- Holds six AA cells in series on a robot car's upper deck; users change them by hand.
- Datum: the deck's surface, midway between two 3.4 holes at y ±38.75; x forward, in mm.
- Cells: 14.5 x 50.5, head to tail.
- Contacts: springs that work at about 4 long, and rivet heads 1.2 high with their strip. Rivets are 3 in diameter and grip 1.2, including a 0.3 strip.
- Two solder lugs, 3 wide, lead down at the rear, at the outermost cells.
- Strap fuse, kept beneath: body 5.2 x 9 x 0.8, with thin tabs to 21 overall.
- Screw heads on the deck, 2.4 high: (−18.6, 39.5), (−18.6, −44.5).
- Controller board from x 30 forward.
- Load: 20 N on a cell being pushed in.
- 4,000 a year.

Cells must stay in, and the outer two snap in past lips, so the tray is moulded in polypropylene, which bends often without cracking. Four lips lean 0.9 mm over the outer cells. Only these two snap in; the four between them are held by the push of their springs. The dividers are 11 mm high and dip to 5.5 mm in the middle, where fingers lift a cell once its neighbour is out. With all six in, only 1 mm parts them, too little for a finger. So a polyester ribbon, 10 mm wide, 80 mm long and 0.2 mm thick, is laid under the middle of one inner cell with both ends brought up, to lift the first one out. About 37 mm of it goes round the cell up to its top, which leaves 21 mm at each end to pull. The ribbon is loose, and must be laid back before that cell.

Lying side by side at 15.5 mm pitch, six cells make a tray 95 mm wide and 58 mm long. Inside its 1.3 mm end walls there are 55.4 mm. A cell and a rivet head leave 3.7 mm for the spring. Recesses of 0.4 mm outside bring wall and strip to the rivets' 1.2 mm grip.

Feet 2.8 mm high lift the floor over the deck's screw heads. Two countersunk M3 screws under the outer cells hold the tray down. A shallow pocket below shuts the fuse in against the deck, and two slots let the solder lugs through. Slides form the holes in the end walls.

Neighbouring cells lie opposite ways, and nothing stops a cell from going in the wrong way round. The other five would then charge it, and it could leak or burst. So a + and a − for every cell, 5 mm across, are sunk 0.3 mm into the floor, toward the matching ends. They lie 11 mm from the tray's middle, because the free springs reach about 13 mm in from the end walls and would hide them there. The marks only warn: a reversed cell still makes contact.

The part in CadQuery (millimetres):

```python
"""Cell tray. Z = 0 is the underside of its floor, 2.8 above the deck."""

import math
import cadquery as cq

DRAFT, CORE_DRAFT = 1, 0.6  # of the mouldings, and of their cores and pins
ROOT_R = 0.5  # in the mouldings' inside corners
M3_CLEAR = 3.2
COUNTERSINK_D = 6.3
TRAY_L = 58
TRAY_W = 95
TRAY_H = 13.6
TRAY_WALL = 1.3
CELLS, CELL_PITCH, CELL_Z = 6, 15.5, 8.6
DIVIDER_T, DIVIDER_HIGH, DIVIDER_LOW, DIVIDER_KNEES, DIVIDER_R = 0.8, 11, 5.5, (11, 22), 8
SIDE_H, LIP_TOP, LIP_LEAN, LIP_SPAN = 8, 12.2, 0.9, (7.5, 23.5)
FOOT_H, FOOT_D, BOSS_D, FEET = 2.8, 3, 8, (50, 60)  # the feet lift the tray over the screw heads on the deck
RECESS_D, RECESS_DEPTH, LINK_WINDOW = 6.6, 0.4, (1.6, 5)
EYELET_D = 3
LUG_SLOT, LUG_SLOT_OFF = (3, 4.4), 0.65
FUSE_L = 21
FUSE_W = 5.2
FUSE_TAB = (6, 4, 0.15)
FUSE_X, FUSE_PLAY, FUSE_RIB = -24, 0.2, 0.8
LINK_NOTCH = 1.3
MARK_L, MARK_W, MARK_DEPTH, MARK_X = 5, 1, 0.3, 11  # each cell's + and -, clear of its free spring
CELL_YS = [((CELLS - 1) / 2 - k) * CELL_PITCH for k in range(CELLS)]  # from the left
FRONT, REAR = 1, -1
LINKS = [((FRONT, REAR)[cell % 2], cell) for cell in range(CELLS - 1)]  # at this wall, this cell's minus is linked to the next one's plus
PLUS, MINUS = (REAR, 0), (REAR, CELLS - 1)


def slope(degrees):
    return math.tan(math.radians(degrees))


def taper(inset, depth):
    """The angle that draws a side in by inset over depth."""
    return math.degrees(math.atan(inset / depth))


def trapezoid(width, height, draft):
    """Corners of a trapezoid that stands on the middle of its base."""
    top = width / 2 - height * slope(draft)
    return [(-width / 2, 0), (width / 2, 0), (top, height), (-top, height)]


def lip_section(y, thick):
    """From the floor up a side wall at y and in along its lip, and thick further in."""
    knee = y - SIDE_H * slope(DRAFT)
    return (
        cq.Workplane("YZ")
        .moveTo(y, 0)
        .lineTo(knee, SIDE_H)
        .radiusArc((knee - LIP_LEAN, LIP_TOP), -9)
        .lineTo(y - thick, LIP_TOP)
        .lineTo(y - thick, 0)
        .close()
        .extrude(TRAY_L, both=True)
    )


def lip_windows():
    """The room under the four lips, which reaches down through the floor."""
    inner = TRAY_W / 2 - TRAY_WALL
    edge = inner - SIDE_H * slope(DRAFT) - LIP_LEAN
    more = LIP_TOP * slope(DRAFT)
    return (
        cq.Workplane("XY", origin=(sum(LIP_SPAN) / 2, edge + 1.4, 0))
        .rect(LIP_SPAN[1] - LIP_SPAN[0] + 1 + 2 * more, 5.8 + 2 * more)
        .extrude(LIP_TOP, taper=DRAFT)
        .intersect(lip_section(inner, 6))
        .mirror("XZ", union=True)
        .mirror("YZ", union=True)
    )


def wall_openings():
    """In the end walls: a recessed hole at each end of each cell, and a window behind each link."""
    through = TRAY_WALL + 0.05
    spots = [(y, 0) for y in CELL_YS]
    holes = (
        cq.Workplane("YZ", origin=(TRAY_L / 2, 0, CELL_Z))
        .pushPoints(spots)
        .circle(EYELET_D / 2 + 0.05)
        .extrude(-through)
        .pushPoints(spots)
        .circle(RECESS_D / 2)
        .extrude(-RECESS_DEPTH, taper=taper(0.1, RECESS_DEPTH))
        .mirror("YZ", union=True)
    )
    windows = (
        cq.Workplane("XY")
        .pushPoints([(wall * (TRAY_L - through) / 2, CELL_YS[cell] - CELL_PITCH / 2, CELL_Z + 0.7) for wall, cell in LINKS])
        .box(through, *LINK_WINDOW)
    )
    return holes.union(windows)


half, inner = TRAY_L / 2, TRAY_L / 2 - TRAY_WALL
lean = TRAY_H * slope(DRAFT / 2)

# the end walls' outline
tray = (
    cq.Workplane("YZ")
    .polyline(trapezoid(TRAY_W, TRAY_H, DRAFT))
    .close()
    .extrude(half, both=True)
    .edges("|X and >Z")
    .fillet(4)
)

# between the end walls the sides are low
tray = tray.cut(
    cq.Workplane("XZ")
    .polyline([(-inner, SIDE_H), (inner, SIDE_H), (inner + lean, TRAY_H), (-inner - lean, TRAY_H)])
    .close()
    .extrude(TRAY_W, both=True)
)
tray = tray.cut(
    cq.Workplane("XY", origin=(0, 0, SIDE_H))
    .rect(2 * inner, TRAY_W - 2 * TRAY_WALL - 2 * SIDE_H * slope(DRAFT))
    .extrude(TRAY_WALL - SIDE_H, taper=CORE_DRAFT)
)
tray = (
    tray.edges()
    .filter(lambda edge: abs(edge.Center().z - TRAY_WALL) < 0.1 and edge.Length() > SIDE_H * 2)
    .fillet(ROOT_R)
)

# they lean over the outer cells
lips = (
    cq.Workplane("XZ", origin=(sum(LIP_SPAN) / 2, 0, SIDE_H))
    .polyline(trapezoid(LIP_SPAN[1] - LIP_SPAN[0], LIP_TOP - SIDE_H, 3 * DRAFT))
    .close()
    .extrude(-TRAY_W)
    .intersect(lip_section(TRAY_W / 2, 5))
    .cut(lip_section(TRAY_W / 2 - TRAY_WALL, 6))
    .mirror("XZ", union=True)
    .mirror("YZ", union=True)
)
tray = tray.union(lips).cut(lip_windows())

# for fingers, and for the loose ribbon under one inner cell
edge = [(DIVIDER_KNEES[0], DIVIDER_LOW), (DIVIDER_KNEES[1], DIVIDER_HIGH), (half, DIVIDER_HIGH), (half, TRAY_H)]
dip = (
    cq.Sketch()
    .polygon([*edge, *[(-x, z) for x, z in edge[::-1]], edge[0]])
    .vertices(cq.selectors.BoxSelector((-inner, 0, -1), (inner, TRAY_H, 1)))
    .fillet(DIVIDER_R)
)
notch = CELL_Z - 2  # the links between cells pass here
notches = (
    cq.Workplane("XZ")
    .polyline([(inner - LINK_NOTCH, notch), (half, notch), (half, TRAY_H), (inner - LINK_NOTCH - lean * 2, TRAY_H)])
    .close()
    .extrude(2, both=True)
    .mirror("YZ", union=True)
)
divider = (
    cq.Workplane("YZ")
    .polyline(trapezoid(DIVIDER_T + 2 * DIVIDER_HIGH * slope(CORE_DRAFT), DIVIDER_HIGH, CORE_DRAFT))
    .close()
    .extrude(half - TRAY_WALL / 2, both=True)
    .cut(cq.Workplane("XZ").placeSketch(dip).extrude(2, both=True))
    .cut(notches)
)
tray = tray.union(
    cq.Workplane("XY")
    .rarray(1, CELL_PITCH, 1, CELLS - 1)
    .eachpoint(lambda at: divider.val().moved(at))
)
tray = (
    tray.edges("|X")
    .filter(lambda edge: abs(edge.Center().z - TRAY_WALL) < 0.1 and edge.Length() > half)
    .fillet(ROOT_R)
)

feet = (
    cq.Workplane("XY")
    .rarray(*FEET, 2, 2)
    .circle(FOOT_D / 2)
    .extrude(-FOOT_H, taper=taper(0.1, FOOT_H))
)
screws = [(0, CELL_YS[0]), (0, CELL_YS[-1])]
bosses = (
    cq.Workplane("XY")
    .pushPoints(screws)
    .circle(BOSS_D / 2)
    .extrude(-FOOT_H, taper=taper(1, FOOT_H))
)
tray = (
    tray.union(feet)
    .union(bosses)
    .copyWorkplane(cq.Workplane("XY", origin=(0, 0, TRAY_WALL)))
    .pushPoints(screws)
    .cskHole(M3_CLEAR, COUNTERSINK_D, 90)
)

# this pocket shuts the fuse in against the deck, and its tabs pass under the rim
rib_h = FOOT_H - FUSE_TAB[2] - FUSE_PLAY
pocket_w, pocket_l = FUSE_W + 2 * FUSE_PLAY, FUSE_L - 2 * FUSE_TAB[0] + 2 * FUSE_PLAY
spread = 2 * rib_h * slope(DRAFT)  # the pocket is widest at its mouth
pocket = (
    cq.Workplane("XY", origin=(FUSE_X, 0, -rib_h))
    .rect(pocket_w + spread, pocket_l + spread)
    .extrude(rib_h, taper=DRAFT)
)
rib = (
    cq.Workplane("XY", origin=(FUSE_X, 0, 0))
    .rect(pocket_w + 2 * FUSE_RIB, pocket_l + 2 * FUSE_RIB)
    .extrude(-rib_h, taper=DRAFT)
    .cut(pocket)
)
tray = tray.union(rib)

# the two solder lugs and their leads pass down through the floor
lug_slots = (
    cq.Sketch()
    .push([(wall * (inner - LUG_SLOT_OFF - LUG_SLOT[0] / 2), CELL_YS[cell]) for wall, cell in (PLUS, MINUS)])
    .rect(*LUG_SLOT)
    .reset()
    .vertices()
    .fillet(ROOT_R)
)
tray = tray.cut(cq.Workplane("XY").placeSketch(lug_slots).extrude(TRAY_WALL + ROOT_R, taper=-DRAFT))

# polarity marks in the floor
minuses = [((FRONT, REAR)[cell % 2] * MARK_X, y) for cell, y in enumerate(CELL_YS)]  # by the wall with this cell's spring
pluses = [(-x, y) for x, y in minuses]
marks = (
    cq.Workplane("XY", origin=(0, 0, TRAY_WALL))
    .pushPoints(minuses + pluses)
    .rect(MARK_W, MARK_L)
    .extrude(-MARK_DEPTH)
    .pushPoints(pluses)  # the second stroke of the +
    .rect(MARK_L, MARK_W)
    .extrude(-MARK_DEPTH)
)
tray = tray.cut(marks).cut(wall_openings())

result = tray
```
